The whole front of a loaded cart rests on this pin: 79 kN, which acts up to 100 mm before or behind the pin's middle, with jolts when a caster drops off a plate. The caster beam swings on it by about a degree.

Measured from the pin's middle, two bronze bushes with a 60 mm bore cover 72.5 to 132.5 on each side and belong to the beam. Two bosses, also bored 60, cover 133 to 173 and belong to the frame. The bosses are welded in, so expect them to be slightly out of line. On each boss's outer face lies a screwed-on plate 8 mm thick, whose straight upper edge is 22.3 mm below the axis; these plates should keep the pin from turning and from sliding out. It is pushed in from the front as the last piece, and must come out again for service. 50 a year.

With the load 100 mm off the middle, one boss takes 79 x 253/306 = 65 kN, and its middle is 50.5 mm further out than the bush's. That is 3.3 kN m, or 155 MPa in a 60 mm pin. A jolt of twice the load would be past the yield of mild steel, so I choose 42CrMo4.

It is turned and then ground between centres to 60 c8, which is 59.814 to 59.860; the model has it at 59.8. The play of 0.14 to 0.23 mm lets it pass bosses that welding has drawn a little. A slim taper at both ends, 2 mm deep over 4, finds the next bore during fitting.

For the grinding, each end has a 60° centre hole, 8 wide, with a 4 mm pilot hole that reaches 9 mm deep from the end face. In a plain 90° cone, 8 wide and 4 deep, a 60° centre would touch only with its tip. Here it bears on the cone, which is 3.5 mm deep, and its tip, at most 6.9 mm deep, stays free in the pilot hole.

The pin is 390 long, so it stands 22 mm out of each boss. There a slot 8.6 wide is milled across, down to 22 mm from the axis. The keeper plate's edge lies in it with 0.3 mm of play: the flat floor stops the pin from turning, and the slot's sides stop it from sliding. Both slots lie at the bosses' outer faces, so they don't weaken the part that bends.

The model, in build123d:

```python
"""Rocker pin."""

from build123d import *

PIN_D, PIN_PLAY, PIN_L = 60, 0.2, 390  # H8/c8, which takes up what welding draws bosses and hub
BOSS_L = 40
BOSS_AT = 133
KEEPER = (90, 40, 8)
KEEPER_FLAT = 22
BOTH = (1, -1)


def rounded(points, radii):
    """A polygon with the corners of the given numbers rounded."""
    with BuildSketch() as outline:
        area = sum(a[0] * b[1] - a[1] * b[0] for a, b in zip(points, [*points[1:], points[0]]))
        Polygon(*(points if area > 0 else points[::-1]), align=None)
        for number, radius in radii.items():
            fillet(outline.vertices().sort_by_distance((*points[number], 0))[0], radius)
    return outline.sketch


def turned(profile, radii=None):
    """A solid of revolution about z from (radius, z) corners."""
    with BuildPart() as part:
        with BuildSketch(Plane.XZ):
            add(rounded(profile, radii or {}))
        revolve(axis=Axis.Z)
    return part.part


CENTRE_D, PILOT_D, PILOT_DEEP = 8, 4, 9  # 60° centre holes for the grinding; the pilot hole clears the centre's tip
CENTRE_DEEP = (CENTRE_D - PILOT_D) / 2 * 3 ** 0.5  # of the 60° cone, down to the pilot hole
KEEPER_AT, KEEPER_PLAY = BOSS_AT + BOSS_L, 0.3

r, h = (PIN_D - PIN_PLAY) / 2, PIN_L / 2
with BuildPart() as part:
    add(turned([(0, PILOT_DEEP - h), (PILOT_D / 2, PILOT_DEEP - h), (PILOT_D / 2, CENTRE_DEEP - h), (CENTRE_D / 2, -h), (r - 2, -h), (r, 4 - h),
                (r, h - 4), (r - 2, h), (CENTRE_D / 2, h), (PILOT_D / 2, h - CENTRE_DEEP), (PILOT_D / 2, h - PILOT_DEEP), (0, h - PILOT_DEEP)]))
    with Locations(*[(0, -KEEPER_FLAT, s * (KEEPER_AT + KEEPER[2] / 2)) for s in BOTH]):
        Box(PIN_D, PIN_D, KEEPER[2] + 2 * KEEPER_PLAY, align=(Align.CENTER, Align.MAX, Align.CENTER), mode=Mode.SUBTRACT)

result = part.part
```
